The floor of a printer carries its whole mechanism and closes the case from below. In mm from the paper's middle, the front face and the underside: the case walls' inner faces are at x −89.5 and 116.5, the rear wall's at y 358.5. M3 screws come through the side walls at z 11, y 39, 188 and 337.

Two mechanism plates stand on it at x ±61, with M3 from below at y 35 and 125. A circuit board needs four posts with 4.2 mm shanks at x −29 and 79, y 223 and 341. A door 137 wide turns about a line 7 up and 7 back, and its heel needs room to y 22. A 50 mm paper roll lies at y 42 in a trough, slotted like the floor, and must be lifted out by a finger from below. The trough and the bracket of a second, small board are welded to the floor. A lever stands 8 mm out of the front, so the loaded floor goes up 10 mm further back and then moves forward. Sixty a year.

A tray does the job: 1.5 mm DC01, laser cut, with an 18 mm flange folded up at each side. It is 205.4 wide, which leaves 0.3 mm at each side for the powder. The case is coated too, and about 0.07 mm on each flange and each wall would make a floor of the full 206 some 0.3 mm too tight to slide in. The flanges stiffen it and hold pressed-in M3 nuts in 4.2 mm holes, so the case screws go in from outside with nothing to hold inside. It is powder coated once the small brackets are welded on.

The way in sets its length. The rear edge ends at y 348; moved back 10 mm it reaches 358, half a millimetre short of the rear wall. The last 3 mm of both rear corners are cut away to clear the corners of the case.

At the front, a notch 139 mm wide reaches back to y 22 and leaves room for the door's heel. From there a slot 30 mm wide runs to y 49, which is 7 mm past the roll's middle, so a finger gets behind the roll and lifts it. Clearance holes of 3.4 mm take the mechanism's screws.

The model, in FreeCAD:

```python
"""Printer floor."""

import FreeCAD as App
import Part
from FreeCAD import Vector

UP, DOWN = Vector(0, 0, 1), Vector(0, 0, -1)
SIDES = (-1, 1)

TAPPING_D = 2.9
CLEARANCE = {2.5: 2.9, TAPPING_D: 3.4, 3: 3.4, 4: 4.5, 5: 5.5, 6: 6.6, 8: 9, 10: 11, 16: 17.5}
CLINCH = {3: (4.2, 6.3, 1.5), 4: (5.4, 7.9, 2), 5: (6.4, 8.7, 2)}  # self-clinching nuts for thin sheet: hole, across, high
SKIN = 1.5  # covers
COVER_PLAY = 0.3  # on each side, for the powder
STANDOFF_D, STANDOFF_LONG = 4.2, 14
BOARD_T = 1.6
PRINTER_W, PRINTER_DEEP, PRINTER_HIGH = 209, 360, 136
PRINTER_LEFT = -297
PAPER_X = -206
CASE_X = (PRINTER_LEFT - PAPER_X, PRINTER_LEFT + PRINTER_W - PAPER_X)
# Each screw is placed by the face under its head and the way the head looks
FLOOR_SCREWS = [(Vector(x, y, 11), Vector(s, 0, 0)) for s, x in zip(SIDES, CASE_X) for y in (39, 188, 337)]
DOOR_W = 137
CHEEK_IN = 57
CHEEK_T = 8
CHEEK_SCREWS = [(Vector(s * (CHEEK_IN + CHEEK_T / 2), y, 0), DOWN) for s in SIDES for y in (35, 125)]
ROLL_D = 50
ROLL_Y = 42
FINGER_NOTCH, FINGER_REACH = 30, 7  # in floor and trough, to so far behind the middle of the roll: a finger lifts it out
DRIVER_POSTS = [(i * 54, j * 59) for i in SIDES for j in SIDES]
DRIVER_AT = Vector(25, 282, STANDOFF_LONG)  # the underside of the board that drives head and stepper
DRIVER_SCREWS = [(DRIVER_AT + Vector(x, y, BOARD_T), UP) for x, y in DRIVER_POSTS]


def block(xs, ys, zs):
    return Part.makeBox(*(abs(b - a) for a, b in (xs, ys, zs)), Vector(min(xs), min(ys), min(zs)))


def pan(length, width, t, high, middle):
    """A sheet whose outside lies on z = 0, with flanges of that height at -x and +x; the inside radius of the bends is t."""
    solids = []
    for inset, r in ((0, 2 * t), (t, t)):
        half = length / 2 - inset
        solid = block((middle.x - half, middle.x + half), (middle.y - width / 2, middle.y + width / 2), (inset, inset + high))
        bends = [e for e in solid.Edges if abs(e.Length - width) < 0.01 and e.CenterOfMass.z < inset + 0.01]
        solids.append(solid.makeFillet(r, bends))
    outside, inside = solids
    return outside.cut(inside)


def drill(piece, places, d, depth):
    """Holes from the places, against the way the screws' heads look."""
    return piece.cut([Part.makeCylinder(d / 2, depth, spot, way * -1) for spot, way in places])


def finger_notch(y):
    back = y + FINGER_REACH
    notch = block((-FINGER_NOTCH / 2, FINGER_NOTCH / 2), (back - ROLL_D, back), (0, ROLL_D / 4))
    corners = [e for e in notch.Edges if e.BoundBox.ZLength > 1]
    return notch.makeFillet(8, corners)


long = PRINTER_DEEP - 15
floor = pan(PRINTER_W - 2 * (SKIN + COVER_PLAY), long, SKIN, 18, Vector(sum(CASE_X) / 2, long / 2 + 3, 0))
floor = floor.cut(block((-DOOR_W / 2 - 1, DOOR_W / 2 + 1), (0, 22), (0, SKIN)))  # the door's heel swings here
floor = floor.cut(finger_notch(ROLL_Y))
for x in CASE_X:
    floor = floor.cut(block((x - 6, x + 6), (long, PRINTER_DEEP), (0, PRINTER_HIGH)))  # clears the case's corners on the way in
floor = drill(floor, CHEEK_SCREWS, CLEARANCE[3], 8)
floor = drill(floor, FLOOR_SCREWS, CLINCH[3][0], 5)
floor = drill(floor, DRIVER_SCREWS, STANDOFF_D, STANDOFF_LONG + BOARD_T)

result = floor.removeSplitter()
Part.show(result)
```
